Between an electric motor and a 736 mm propeller, this part passes on 1.45 N m of peak torque and about 44 N of thrust at 3,200 rpm. The motor's front face has a 10 mm centring bore, 3 mm deep, and four M3 threads, 6 mm deep, on a 23 mm circle. The propeller's hub is 32 mm in diameter and 10 mm thick, with a 10 mm bore and two 3.1 mm holes 23 mm apart for 3 x 10 mm drive pins. In front of it come a 2.5 mm washer, a 1 mm lock washer and an M10 x 1.25 nut with 14 mm of thread, tightened to 12 N m. Seen from the front, the propeller turns anticlockwise. Three are needed a year, for outdoor use.

Everything that must run true, from pilot to stud, is round and on one axis, so the part is turned from aluminium bar, then drilled and anodised.

A 9.95 mm pilot, 2 mm long, centres it in the motor. The 32 mm body matches the hub and is 18 mm long. Four screw heads sink into 13 mm deep counterbores, below the propeller's seat, with 5 mm of metal under them.

The two pin holes are blind, 6 mm deep, and reamed for a press fit. The pins stop on the floors and stand 4 mm into the hub. At peak torque each takes 63 N, so the propeller's drag does not reach the nut.

Tightening to 12 N m stretches the stud with roughly 12 / (0.2 x 0.010) = 6 kN. In the 8.2 mm thread relief that gives 114 MPa, against a yield of about 276 MPa. A right-hand thread suits this direction of rotation.

The model, in FreeCAD:

```python
"""Propeller adapter."""

import math
import FreeCAD as App
import Part
from FreeCAD import Vector

M3_HOLE = 3.4
BELL_PCD = 23
ADAPTER_D, ADAPTER_L, PILOT_D, PILOT_L, STUD_L, THREAD_D, THREAD_L = 32, 18, 10, 2, 11, 10, 14  # M10 x 1.25, tightened to 12 N m
RELIEF_D = 8.2
RELIEF_W = 2
COUNTERBORE = (6, 13)
DRIVE_PIN = (3, 10)
DRIVE_PIN_DEPTH = 6


def circle_of(diameter):
    """Four bolts on that pitch circle."""
    angles = [math.radians(45 + 90 * i) for i in range(4)]
    return [(diameter / 2 * math.cos(a), diameter / 2 * math.sin(a)) for a in angles]


EDGE_BREAK = 0.5


def revolved(*profile):
    points = [Vector(x, 0, z) for x, z in profile]
    face = Part.Face(Part.makePolygon(points + points[:1]))
    return face.revolve(Vector(0, 0, 0), Vector(0, 0, 1), 360)


STUD_D = PILOT_D - 0.05
STUD_END = ADAPTER_L + STUD_L
ADAPTER_END = STUD_END + THREAD_L
DRIVE_PINS = [(0, end * BELL_PCD / 2) for end in (1, -1)]  # they key the propeller, so that its drag does not reach the nut
PIN_HOLE_D = DRIVE_PIN[0] - 0.02  # blind, and reamed for a press fit: the pins stop on their floors
THREAD_CHAMFER = 1


def make_propeller_adapter():
    body, stud, thread, c = ADAPTER_D / 2, STUD_D / 2, THREAD_D / 2, EDGE_BREAK
    pilot = [(0, -PILOT_L), (stud - c, -PILOT_L), (stud, c - PILOT_L), (stud, 0)]
    flange = [(body - c, 0), (body, c), (body, ADAPTER_L - c), (body - c, ADAPTER_L)]
    shank = [(stud, ADAPTER_L), (stud, STUD_END)]
    relief = [(RELIEF_D / 2, STUD_END), (RELIEF_D / 2, STUD_END + RELIEF_W)]
    screw = [(thread, STUD_END + RELIEF_W), (thread, ADAPTER_END - THREAD_CHAMFER), (thread - THREAD_CHAMFER, ADAPTER_END), (0, ADAPTER_END)]
    part = revolved(*pilot, *flange, *shank, *relief, *screw)
    for x, y in circle_of(BELL_PCD):
        part = part.cut(Part.makeCylinder(M3_HOLE / 2, ADAPTER_L, Vector(x, y, 0)))
        part = part.cut(Part.makeCylinder(COUNTERBORE[0] / 2, COUNTERBORE[1], Vector(x, y, ADAPTER_L - COUNTERBORE[1])))
    for x, y in DRIVE_PINS:
        part = part.cut(Part.makeCylinder(PIN_HOLE_D / 2, DRIVE_PIN_DEPTH, Vector(x, y, ADAPTER_L - DRIVE_PIN_DEPTH)))
    return part


result = make_propeller_adapter()
Part.show(result)
```
